This plate closes the front of a delivery cart's chassis and carries the bumper and nose cover. Measure y from the centreline and z from the underside of the chassis channel.

- Behind it: a steel channel 190 mm wide and 170 high with 3 mm walls, and a 3 mm horizontal brace on each side at z = 32, from y = 95 to 167. All are welded to it.
- Bumper: M8 screws at y = ±155, z = 17, into posts of 25 mm diameter. Worst push: the cart stands against a wall and its drive's full thrust, 1,000 N, comes through one post. A crash at full speed, 180 kg at 1.6 m/s, brings more.
- Nose cover: M5 screws at (±114, 199) and (±140, 61), put in from behind.
- Suspension bolts, M8 with 13 mm heads, are driven from the front at (±115, 0) and (±115, 90).
- Above z = 45, stay inside the cover's edge, which runs through (±171, 45), (±204, 163) and (±166, 216).
- Outdoors, road spray. 150 a year.

The drive's thrust on one bumper post sets the thickness. The post pushes 13.5 mm below the brace's edge. The plate there is about 73 mm wide, but the post stands near its outer edge: at 45 degrees the load spreads 26 mm inward from the post's middle and only 13 mm outward, 39 mm in all. In 3.04 mm sheet that would give 1,000 x 13.5 / (39 x 3.04² / 6) = 225 MPa, 96% of S235's yield, which would leave no reserve. The plate is therefore cut from 4 mm sheet, which brings the stress down to 130 MPa. The channel, the walls that stand on it and the braces must end 1 mm shorter than for 3.04 mm sheet, so that the front face stays in place: this is asked of their designer.

A crash at full speed bends the plate even so. The laden cart carries 180 x 1.6² / 2 = 230 J, and to stop it within the 55 mm that the bumper stands out takes over 4,000 N. After such a crash, check the plate and its welds before the cart runs again.

It is a flat laser-cut blank with no bends, welded to channel and braces and coated with them. The outline follows the cover's edge 4 mm inside it, so the plate stays hidden. Below the cover it widens to ±172 mm to back the bumper posts.

Holes of 16 mm let the suspension bolts' 13 mm heads and their driver through. The lower pair lies on the bottom edge and so becomes two open notches. A window of 140 x 130 mm and two of 50 x 60 take about 0.75 kg out of the 4 mm plate, away from the bumper's load path.

The model, in CadQuery:

```python
"""Nose plate. Heights count from the ground here: the underside of the chassis channel, the brief's z = 0, lies at FLOOR_Z = 105."""

import cadquery as cq

PLATE_T = 3.04  # the cover's ears, which lie against the plate's front
NOSE_PLATE_T = 4  # bears the drive's thrust on one bumper post
CLEAR = {3: 3.4, 4: 4.5, 5: 5.5, 6: 6.6, 8: 9, 10: 11}
SIDES = (-1, 1)
AXLE_Z = 150
FLOOR_Z = 105
END_X = 450
END_WINDOWS = {"nose": (135, 250, 50, 60), "tail": (146, 236, 48, 100)}  # y, z, width, height
CREASE, COVER_TOP, COVER_FOOT = (482, 192, 268), (469, 160, 321), (467, 165, 150)
COVER_FLARE, COVER_BACK = 0.42, END_X + PLATE_T + 0.6
COVER_SCREWS = [(114, 304), (140, 166)]
BUMPER_Z = 122
BUMPER_POST_Y = 155
BALL_Z = 45
PIVOT_Y = 115


def grid_of(size, centre=(0, 0)):
    return [(centre[0] + a * size[0] / 2, centre[1] + b * size[1] / 2) for a in SIDES for b in SIDES]


def both_ways(half):
    """A symmetric outline from the half that lies at a positive first coordinate."""
    return [*half, *[(-p[0], *p[1:]) for p in reversed(half)]]


def windows(points, width, height, r):
    return cq.Sketch().push(points).rect(width, height).reset().vertices().fillet(r).reset()


def cover_back(corner):
    """Where a corner of a cover's face comes to lie at its back: y, z."""
    return corner[1] + COVER_FLARE * (corner[0] - COVER_BACK), corner[2]


y, z, width, height = END_WINDOWS["nose"]

plate = (
    cq.Workplane("XY")
    .polyline(both_ways([(BUMPER_POST_Y + 17, FLOOR_Z), *[(y - 4, z) for y, z in map(cover_back, (COVER_FOOT, CREASE, COVER_TOP))]]))
    .close()
    .extrude(NOSE_PLATE_T)
    .edges("|Z")
    .fillet(6)
)

cutouts = (
    cq.Workplane("XY")
    .placeSketch(windows([(-y, z), (y, z)], width, height, 8), windows([(0, 225)], 140, 130, 12))
    .extrude(NOSE_PLATE_T)
)
screw_holes = cq.Workplane("XY").pushPoints(both_ways(COVER_SCREWS)).circle(CLEAR[5] / 2).extrude(NOSE_PLATE_T)
bumper_holes = cq.Workplane("XY").pushPoints(both_ways([(BUMPER_POST_Y, BUMPER_Z)])).circle(CLEAR[8] / 2).extrude(NOSE_PLATE_T)
# the pivot bolts and their driver go through here
pivot_holes = cq.Workplane("XY").pushPoints(grid_of((2 * PIVOT_Y, 2 * BALL_Z), (0, AXLE_Z))).circle(8).extrude(NOSE_PLATE_T)

result = plate.cut(cutouts).cut(screw_holes).cut(bumper_holes).cut(pivot_holes)
```
